A toy robot's left forearm is two half shells closed round an elbow link and a hand. This is the front half. The datum is the elbow axis at the seam.

- Elbow link: 16 mm wide, with 6 mm pegs reaching 11 mm to each side. A rubber ring of 1 mm section on each peg needs squeezing to 0.8 mm endwise. The forearm bends from straight to 70°.
- Hand: its peg enters 62.4 mm below, 1 mm outward. It is 9 mm across, then has a 13 mm flange from 2 to 4.3 mm up, then a 6 mm spigot with a 1 mm ring centred 5.7 mm up, to be squeezed to 0.8 mm. A 4.4 mm wide lug on the flange, which reaches 8.5 mm from the peg's axis and points back at mid-turn, must stop the hand at ±90°.
- Back half: 2.6 mm screws from behind, 14 and 49 mm below the elbow.
- 70 N pull on the hand; 850 mm drops.
- 100,000 a year.

The seam runs through both joint axes, so each joint is simply laid in and trapped. ABS with 1.5 mm walls does this in one moulding.

At the elbow, two cheeks stand 8.8 mm from the middle, which squeezes each ring to 0.8 mm against the link. Half holes of 6.2 mm carry the pegs, and the shell is open between the cheeks so that the link can swing.

At the wrist, a 9.2 mm half bore passes the peg but not its flange, which overlaps it by 1.9 mm all round: about 66 mm², or 1.1 MPa under 70 N. Above that a rib with a 7.6 mm bore squeezes the ring on its 6 mm spigot. This squeeze is radial, so end play can't slacken it. Two short ribs beside the flange catch the lug at ±90°.

The screws bite into 2.1 mm holes in bosses whose spigots align the halves, and no heads show in front. Raised cuffs and an elbow guard give the arm its armoured look. Both cuffs are hollowed from inside to leave 1.5 mm, and 1.8 mm where they step up: solid, the wall there would be about 3.5 mm thick at the wrist and over 3 mm at the elbow, so it would cool slowly and sink on the visible face. Two roots stay thicker, and a small sink mark may show at each: about 3.5 mm remain at the lower screw's boss, which stands under the wrist cuff's step, and over 3 mm at the outer cheek, where the elbow cuff tapers to a corner too narrow to hollow.

The model, in CadQuery:

```python
"""Left forearm front. The origin is on the elbow axis at the seam, midway between the cheeks; x points outward, y up the arm and z to the front."""

import math
import cadquery as cq
from cadquery import Vector


def span(u0, u1, h0, h1):
    return [(u0, h0), (u1, h0), (u1, h1), (u0, h1)]


WALL = 1.5
DRAFT = math.tan(math.radians(1.2))  # of the ends of a body
LEAN = math.tan(math.radians(3))  # of the flats beside a seam
FAR = 50  # past every wall
RING_GAP = 0.8
PEG_PLAY = 0.2
RING_SHELF = (0.6, 2.1)  # from the shoulder under the ring
PILOT, PILOT_DEPTH, PIN_DRAFT = 2.1, 20, math.tan(math.radians(0.6))
BOSS, SPIGOT = 5.4, 1.2
ELBOW_WIDTH = 16
ELBOW_PEG = 6
FOREARM = [(-62, (-14, 17), (12, 4, 7)), (-55, (-18.5, 21.5), (16, 4, 9)), (-40, (-21, 24), (18.5, 4, 12)), (-20, (-20, 23.3), (17, 4, 12)),
           (-2, (-18, 20.8), (12.5, 4, 9)), (4.5, (-12.5, 17), (6, 3, 5))]
FOREARM_FORM = dict(edge=4, full=0.7, crown=0.03, step=2.6)
ELBOW_CUFF = [(-9.5, (-20.4, 23.3), (16.3, 4, 10.5)), (-2.5, (-19.7, 22.5), (14.3, 4, 10))]
CUFF_NOTCH = [(7, -11), (16, -1.5), (30, -1.5), (30, -11)]  # the cuff rises into the guard
WRIST_CUFF = [(-60, (-17, 20.3), (15, 4, 8.5)), (-51, (-21.4, 24.4), (18.9, 4, 10.5)), (-45.6, (-21.4, 24.4), (19, 4, 10.8))]
WRIST_NOTCH = [(-30, -47.8), (8, -47.8), (17, -44), (-30, -44)]  # the cuff steps up on the outer side
ELBOW_GUARD = [(-3.5, (13.5, 23), (11.5, 5, 3.4)), (8.5, (14, 22.5), (9.5, 5, 3.2)), (13, (14.6, 21), (6.5, 3.5, 2.4))]
FOREARM_SCREWS = [(0, -14), (0, -49)]
WRIST = (1, -62.4)
WRIST_PEG, WRIST_FLANGE, WRIST_TOP, WRIST_RING, WRIST_LUG = 9, 13, 4.3, 6, 4.4


def outline(u0, u1, deep, flat, bevel):
    """Corners of half a section: from the seam at u0 up a flat, along a bevel, over the crown and down to the seam at u1."""
    return [(u0, 0), (u0 + LEAN * flat, flat), (u0 + bevel, deep), (u1 - bevel, deep), (u1 - LEAN * flat, flat), (u1, 0)]


def inset(cage, wall):
    """The cage of rows (z, corners) moved inward by a wall."""
    moved = []
    for i, (z, corners) in enumerate(cage):
        sides = []
        for j, (a, b) in enumerate(zip(corners, corners[1:])):
            n = Vector(a[1] - b[1], b[0] - a[0]).normalized()
            reach = lambda c: n.dot(Vector(*c[j]) + Vector(*c[j + 1])) / 2
            slopes = [(reach(cage[k][1]) - reach(corners)) / (cage[k][0] - z) for k in (i - 1, i + 1) if 0 <= k < len(cage)]
            sides.append((n, reach(corners), slopes))
        tilts = [sum(slopes) / sum(math.hypot(1, s) for s in slopes) for _, _, slopes in sides]
        rise = wall if i == 0 else -wall if i == len(cage) - 1 else wall * (max(tilts) + min(tilts)) * 0.7
        lines = [(n, h + min(s * rise - wall * math.hypot(1, s) for s in slopes)) for n, h, slopes in sides]
        lines = [(Vector(0, 1), 0), *lines, (Vector(0, 1), 0)]
        moved.append((z + rise, [((h * m.y - g * n.y) / n.cross(m).z, (g * n.x - h * m.x) / n.cross(m).z) for (n, h), (m, g) in zip(lines, lines[1:])]))
    return moved


def poles(corners, edge, full, crown):
    """Control points of a section: corners rounded over edge, bevels swelled by full (1: elliptic), the crown arched."""
    c = [Vector(*p) for p in corners]
    near = lambda a, b: a + (b - a) * min(edge / (b - a).Length, 0.36)
    arch = lambda p: p + Vector(0, crown * (p.x - c[2].x) * (c[3].x - p.x) / (c[3].x - c[2].x) * 4)

    def bevel(flat, top):
        knee = Vector(flat.x + (top.x - flat.x) * 0.06, top.y - (top.y - flat.y) * 0.06)
        return [near(a, b) * (1 - full) + (a + (knee - a) * 0.5) * full for a, b in ((flat, top), (top, flat))]

    return [c[0], near(c[1], c[0]), c[1], *bevel(c[1], c[2]), c[2], *map(arch, (near(c[2], c[3]), (c[2] + c[3]) / 2, near(c[3], c[2]))),
            c[3], *bevel(c[4], c[3])[::-1], c[4], near(c[4], c[5]), c[5]]


def section(p):
    """A closed wire: the uniform cubic B-spline with control points p, drawn through its knots, and a line along the seam."""
    knots = [p[0], (p[1] * 3 + p[2] * 7 + p[3] * 2) / 12,
             *((a + b * 4 + c) / 6 for a, b, c in zip(p[2:], p[3:], p[4:-2])),
             (p[-4] * 2 + p[-3] * 7 + p[-2] * 3) / 12, p[-1]]
    curve = cq.Edge.makeSpline(
        knots,
        tangents=[(p[1] - p[0]) * 3, (p[-1] - p[-2]) * 3],
        parameters=[float(k) for k in range(len(knots))],
        scale=False,
    )
    return cq.Wire.assembleEdges([curve, cq.Edge.makeLine(p[-1], p[0])])


def facing(rows, wall=0, *, edge, full, crown=0, step):
    """A front half, through rows (height, (x0, x1), (deep, flat, bevel)).
    With a wall: the room inside it. The rows are evened to steps and blended, and both ends lean in by the draft."""
    cage = [(z, outline(*wide, *half)) for z, wide, half in rows]
    if wall:
        cage = inset(cage, wall)
    nets = [[Vector(p.x, p.y, z) for p in poles(corners, max(edge - wall / 2, 1), full, crown)] for z, corners in cage]
    run = [0]
    for (z0, a, _), (z1, b, _) in zip(rows, rows[1:]):
        run.append(run[-1] + math.hypot(z1 - z0, max(abs(b[0] - a[0]), abs(b[1] - a[1]))))
    count, even = max(round(run[-1] / step), 4), []
    for k in range(count + 1):
        along = run[-1] * k / count
        i = min(sum(r <= along for r in run), len(rows) - 1)
        t = (along - run[i - 1]) / (run[i] - run[i - 1])
        even.append([a + (b - a) * t for a, b in zip(nets[i - 1], nets[i])])
    even = [even[0], *([(a + b * 4 + c) / 6 for a, b, c in zip(*three)] for three in zip(even, even[1:], even[2:])), even[-1]]
    sections, low, high = [], even[0][0].z, even[-1][0].z
    for net in even:
        tilt = DRAFT * (1 - 2 * (net[0].z - low) / (high - low))
        sections.append(section([Vector(p.x, p.z + tilt * p.y, p.y) for p in net]))
    return cq.Workplane(obj=cq.Solid.makeLoft(sections))


def rod(at, d, length, x_dir, z_dir):
    """A round feature from a point along z_dir, d across."""
    return cq.Workplane(cq.Plane(at, x_dir, z_dir)).circle(d / 2).extrude(length)


def upright(d, h0, h1):
    """A round seat on the wrist's axis."""
    return rod((WRIST[0], h0, 0), d, h1 - h0, (0.6, 0, -0.8), (0, 1, 0))


def grown(points, by):
    """A polygon with its sides moved out."""
    p = [Vector(*q) for q in points]
    turn = math.copysign(1, sum(a.cross(b).z for a, b in zip(p, p[1:] + p[:1])))
    out = [Vector((b - a).y, -(b - a).x).normalized() * turn for a, b in zip(p, p[1:] + p[:1])]
    return [(c + (m + n) * (by / (1 + m.dot(n)))).toTuple()[:2] for c, m, n in zip(p, out[-1:] + out, out)]


def prism(points, v0, v1, lean):
    """A polygon drawn from v0 up to v1; its sides lean out by so many degrees."""
    return (
        cq.Workplane("XY", origin=(0, 0, v0))
        .polyline(points).close()
        .workplane(offset=v1 - v0)
        .polyline(grown(points, (v1 - v0) * math.tan(math.radians(lean)))).close()
        .loft(ruled=True)
    )


def turned(points, at):
    """A profile of (radius, height) turned about the z direction."""
    return (
        cq.Workplane("XZ")
        .polyline(points).close()
        .revolve(360, (0, 0), (0, 1))
        .rotate((0, 0, 0), (0, 0, 1), 53)
        .translate((*at, 0))
    )


def pilot_boss(at):
    """A boss from the wall to the seam, with a tapered hole that the screw cuts its thread in."""
    return turned([(PILOT / 2, 0), (BOSS / 2, 0), (BOSS / 2 + 0.6, FAR), (0, FAR), (0, PILOT_DEPTH), (PILOT / 2 - PIN_DRAFT * PILOT_DEPTH, PILOT_DEPTH)], at)


def spigot(at):
    return turned([(PILOT / 2, 0), (BOSS / 2, 0), (BOSS / 2, 0.3 - SPIGOT), (BOSS / 2 - 0.3, -SPIGOT), (PILOT / 2 + 0.15, -SPIGOT)], at)


def rib(u0, u1, h0, h1, start=0):
    return prism(span(u0, u1, h0, h1), start, FAR, 0.6)


half, cuff, guard = ELBOW_WIDTH / 2 + RING_GAP, dict(edge=4, full=0.7, crown=0.03, step=2), dict(edge=1.5, full=0.5, step=3)
shelf = [WRIST[1] + WRIST_TOP + h for h in RING_SHELF]

skin = (
    facing(ELBOW_CUFF, **cuff)
    .union(facing(WRIST_CUFF, **cuff))
    .cut(prism(CUFF_NOTCH, 0, FAR, 1.5))
    .cut(prism(WRIST_NOTCH, 0, FAR, 1.5))
    .union(facing(FOREARM, **FOREARM_FORM))
    .union(facing(ELBOW_GUARD, **guard))
)

core = (
    facing(ELBOW_CUFF, WALL, **cuff)  # the cuffs are hollow too
    .union(facing(WRIST_CUFF, WALL, **cuff))
    # 0.3 more, so that the core gets no slivers beside a cheek or in a screw's hole
    .cut(prism(grown(CUFF_NOTCH, WALL + 0.3), 0, FAR, 1.5))
    .cut(prism(grown(WRIST_NOTCH, WALL + 0.3), 0, FAR, 1.5))
    .union(facing(FOREARM, WALL, **FOREARM_FORM))
    .union(facing(ELBOW_GUARD, WALL, **guard))
)
for way in (1, -1):
    core = core.cut(rib(way * half, way * (half + 1.8), -6.5, 6))
core = (
    core
    .union(prism(span(-half - 0.02, half + 0.02, -2, 9), 0, 9, -0.6))
    .union(rod((-half - 3, 0, 0), ELBOW_PEG + PEG_PLAY, 2 * (half + 3), (0, 0.6, 0.8), (1, 0, 0)))
    .union(upright(WRIST_PEG + PEG_PLAY, WRIST[1] - 1, WRIST[1] + 4))
    .cut(rib(WRIST[0] - 9.2, WRIST[0] + 9.2, *shelf))  # its bore squeezes the wrist's friction ring
    .union(upright(WRIST_RING + 2 * RING_GAP, shelf[0] - 0.6, shelf[1] + 0.6))
)
for way in (1, -1):  # stops for the wrist
    core = core.cut(rib(WRIST[0] + way * (WRIST_FLANGE / 2 + 0.5), WRIST[0] + way * (WRIST_FLANGE / 2 + 2.1), WRIST[1] + 1, shelf[0] + 0.5, WRIST_LUG / 2 + 0.05))
for at in FOREARM_SCREWS:
    core = core.cut(pilot_boss(at))

result = skin.cut(core)
for at in FOREARM_SCREWS:
    result = result.union(spigot(at))
```
